This is the slow end of a hobby gearmotor: it takes the last reduction and carries a road wheel outside one face and an encoder disc outside the other. Datum: its axis, at the gearbox's mid-plane.

A polyamide pinion with 9 teeth, module 0.6, profile shift +0.3 and 20° pressure angle drives it at 3:1 from 10.8 mm away, between z 3.4 and 7.3. Below z 3.4 that pinion carries a larger gear, 5.4 mm in radius, which must stay clear.

The bores that hold it are 5.52 mm, from z ±7.4 to ±9.4. Both outer parts are pressed on, by sockets for the common hobby shaft, 5.4 mm with flats 3.7 apart: the sockets are 0.04 mm under those sizes, drafted 0.6°, and deeper than the 8 mm that they grip. They stop on a shoulder at z ±10.5.

Loads: 0.23 N m with the wheel held, 20 N across the shaft at z −28, 50 N along it. Make 40,000 a year.

Gear and shaft are one acetal moulding, so the held wheel's 0.23 N m has no joint to slip. Acetal slides well in plain bores and suits the polyamide pinion.

The ratio asks for 27 teeth. They run from z 3.7 to 7.3, which leaves 0.3 mm over the larger gear below. The shaft is 5.4 mm through the bores, with 0.12 mm of play, and flats begin at the shoulders. A collar of about 7 mm joins the two sides and ends at z ±7.3. Its end faces take the 50 N thrust, with 0.1 mm of play at each.

Solid, this piece would sink and warp as it cools. The gear is therefore cored from below to a 1.8 mm web, and the shaft has a 2 mm hole from each end, with 1.4 mm left between them. The wheel's overhang loads the nearer bore with 20 × 36.4 / 16.8 = 43 N, or 4 MPa.

CAD program (FreeCAD, mm):

```python
"""Output gear. Gear and double-ended shaft in one."""

import math
import FreeCAD as App
import Part
from FreeCAD import Vector

DRAFT = 0.6  # degrees, on moulded walls
LEAN = math.tan(math.radians(DRAFT))
LEAD_IN = 0.3
SOCKET_DEPTH = 8
SHAFT_D, SHAFT_FLATS, SHAFT_L = 5.4, 3.7, 37
SHAFT_BORE_D = 2
SHAFT_WEB = 1.4
COLLAR_D = 7
STAGES = ((8, 24), (9, 24), (10, 20), (9, 27))  # teeth of pinion and wheel
MODULES = (0.5, 0.5, 0.5, 0.6)  # the last stage is coarser, for a wheel that is held fast
SHIFTS = (0.3, 0.3, 0.2, 0.3)
PRESSURE_ANGLE, BACKLASH, TIP_RELIEF = 20, 0.1, 0.05
PINION_FOOT, WHEEL_FOOT = 0.25, 0.45  # height of the round root, in modules
OUTPUT_Z = (3.7, 7.3)
OUTPUT_WELL_R, OUTPUT_WEB = 5.6, 1.8  # the wheel is cored between collar and rim
FLATS_Z = SHAFT_L / 2 - SOCKET_DEPTH


def polar(r, degrees):
    angle = math.radians(degrees)
    return Vector(r * math.cos(angle), r * math.sin(angle), 0)


def end_side(r):
    """The drafted side of a shaft end with its lead-in, from the shoulder up, in the YZ plane."""
    top = SHAFT_L / 2
    return [
        Vector(0, r, FLATS_Z),
        Vector(0, r - (SOCKET_DEPTH - LEAD_IN) * LEAN, top - LEAD_IN),
        Vector(0, r - SOCKET_DEPTH * LEAN - LEAD_IN, top),
    ]


def two_flats(d, flats):
    """A round shaft end with two flats that run along x."""
    side = end_side(d / 2)
    profile = [Vector(0, 0, FLATS_Z), *side, Vector(0, 0, SHAFT_L / 2), Vector(0, 0, FLATS_Z)]
    turned = Part.Face(Part.makePolygon(profile)).revolve(Vector(0, 0, 0), Vector(0, 0, 1), 360)

    side = end_side(flats / 2)
    profile = side + [Vector(0, -p.y, p.z) for p in reversed(side)] + side[:1]
    slab = Part.Face(Part.makePolygon(profile)).extrude(Vector(d + 1, 0, 0))
    slab.translate(Vector(-(d + 1) / 2, 0, 0))
    return turned.common(slab)


def gear_outline(stage, pinion):
    """Involute teeth, the first on +x. Pinions are shifted out and wheels in; each carries half of the backlash."""
    teeth, shift = (STAGES[stage][0], SHIFTS[stage]) if pinion else (STAGES[stage][1], -SHIFTS[stage])
    module, angle = MODULES[stage], math.radians(PRESSURE_ANGLE)
    pitch_r = module * teeth / 2
    base_r, root_r = pitch_r * math.cos(angle), pitch_r - module * (1.25 - shift)
    tip_r = pitch_r + module * (1 + shift) - (TIP_RELIEF if pinion else 0)
    thickness = module * (math.pi / 2 + 2 * shift * math.tan(angle)) - BACKLASH / 2

    def flank(r, tooth, side):
        roll = math.acos(min(1, base_r / r))
        half = thickness / (2 * pitch_r) + math.tan(angle) - angle - math.tan(roll) + roll
        return polar(r, 360 * tooth / teeth + side * math.degrees(half))

    def spline(points):
        curve = Part.BSplineCurve()
        curve.interpolate(points)
        return curve.toShape()

    foot_r = root_r + module * (PINION_FOOT if pinion else WHEEL_FOOT)
    radii = [foot_r, *[base_r + (tip_r - base_r) * (k / 4) ** 1.5 for k in range(5)]]
    edges = []
    for k in range(teeth):
        edges.append(spline([flank(r, k, -1) for r in radii]))
        edges.append(Part.LineSegment(flank(tip_r, k, -1), flank(tip_r, k, 1)).toShape())
        edges.append(spline([flank(r, k, 1) for r in radii]))
        edges.append(Part.Arc(flank(foot_r, k, 1), polar(root_r, 360 * (k + 0.5) / teeth), flank(foot_r, k + 1, -1)).toShape())
    return Part.Face(Part.Wire(edges))


teeth, end = gear_outline(3, False), two_flats(SHAFT_D, SHAFT_FLATS)
collar = OUTPUT_Z[1]
origin, up = Vector(0, 0, 0), Vector(0, 0, 1)

shaft = Part.makeCylinder(SHAFT_D / 2, 2 * FLATS_Z, Vector(0, 0, -FLATS_Z))

teeth.translate(Vector(0, 0, OUTPUT_Z[0]))
wheel = teeth.extrude(Vector(0, 0, OUTPUT_Z[1] - OUTPUT_Z[0]))
well_depth = collar - OUTPUT_WEB - OUTPUT_Z[0]
well = Part.makeCone(OUTPUT_WELL_R, OUTPUT_WELL_R - well_depth * LEAN, well_depth, Vector(0, 0, OUTPUT_Z[0]))
wheel = wheel.cut(well)

sleeve = Part.makeCone(COLLAR_D / 2 - 2 * collar * LEAN, COLLAR_D / 2, 2 * collar, Vector(0, 0, -collar))

gear = shaft.multiFuse([end, end.mirror(origin, up), sleeve, wheel]).removeSplitter()

# cored from both ends
bore = Part.makeCone(
    SHAFT_BORE_D / 2 - SHAFT_L / 2 * LEAN,
    SHAFT_BORE_D / 2,
    SHAFT_L / 2 - SHAFT_WEB / 2,
    Vector(0, 0, SHAFT_WEB / 2),
)
gear = gear.cut(bore).cut(bore.mirror(origin, up))

result = gear
Part.show(result)
```
